- Last stop for a pneumatic piston when its air cushion is set too open: 0.6 J, seldom.
- Held on a sleeve in a groove with a 10.5 mm root, 1.6 mm wide. It must be stretched over an 11.5 mm shoulder to get there.
- It lands on a flat metal ring, open inside 16.5 mm. The narrowest space round it is 23 mm across.
- When the piston starts back, air arrives through the 16.5 mm opening and must reach the whole 25 mm piston.
- Blow on the piston: 2.6 kN at most.
- Oily air, -10 to 60 °C.
- 3,000 pieces a year, fitted by hand.

A flat elastic ring can be stretched into its groove and needs no fixing. It is TPU, 90 Shore A, injection-moulded flat and gated on its rim.

At 22 x 10.5 x 1.5 mm it has 0.1 mm of room in the groove and 0.5 mm all round in the narrowest space. It lands on the ring between 16.5 and 22 mm, 166 mm² before the vents. It should give about 0.5 mm under 0.6 J, with 2.6 kN at the peak; this is an estimate to be tested.

A plain ring would seal against the metal. Air would then press on only the 16.5 mm opening, 44% of the piston. Three radial vents in each face, 1.5 mm wide and 0.4 mm deep, let it through. Those of one face lie between those of the other, so at least 1.1 mm of thickness remains. Both faces are alike, so either may go first.

The part in FreeCAD (millimetres):

```python
"""Bumper. Urethane, 90 Shore A; alike on both faces."""

import FreeCAD as App
import Part
from FreeCAD import Vector

BUMPER_D = 22
BUMPER_BORE = 10.5
BUMPER_T = 1.5
VENTS, VENT_W, VENT_DEPTH = 3, 1.5, 0.4  # in each face of a bumper: they let the air reach the whole piston


def ring(outer, bore, thickness):
    flat = Part.makeCylinder(outer / 2, thickness)
    return flat.cut(Part.makeCylinder(bore / 2, thickness))


blank = ring(BUMPER_D, BUMPER_BORE, BUMPER_T)
vent_length = BUMPER_D - BUMPER_BORE / 2
vents = []
for z, start in ((0, 0), (BUMPER_T, 180 / VENTS)):
    corner = Vector((BUMPER_D - vent_length) / 2, -VENT_W / 2, z - VENT_DEPTH)
    vent = Part.makeBox(vent_length, VENT_W, 2 * VENT_DEPTH, corner)
    for i in range(VENTS):
        vents.append(vent.rotated(Vector(0, 0, 0), Vector(0, 0, 1), start + i * 360 / VENTS))
bumper = blank.cut(vents)

result = bumper
Part.show(result)
```
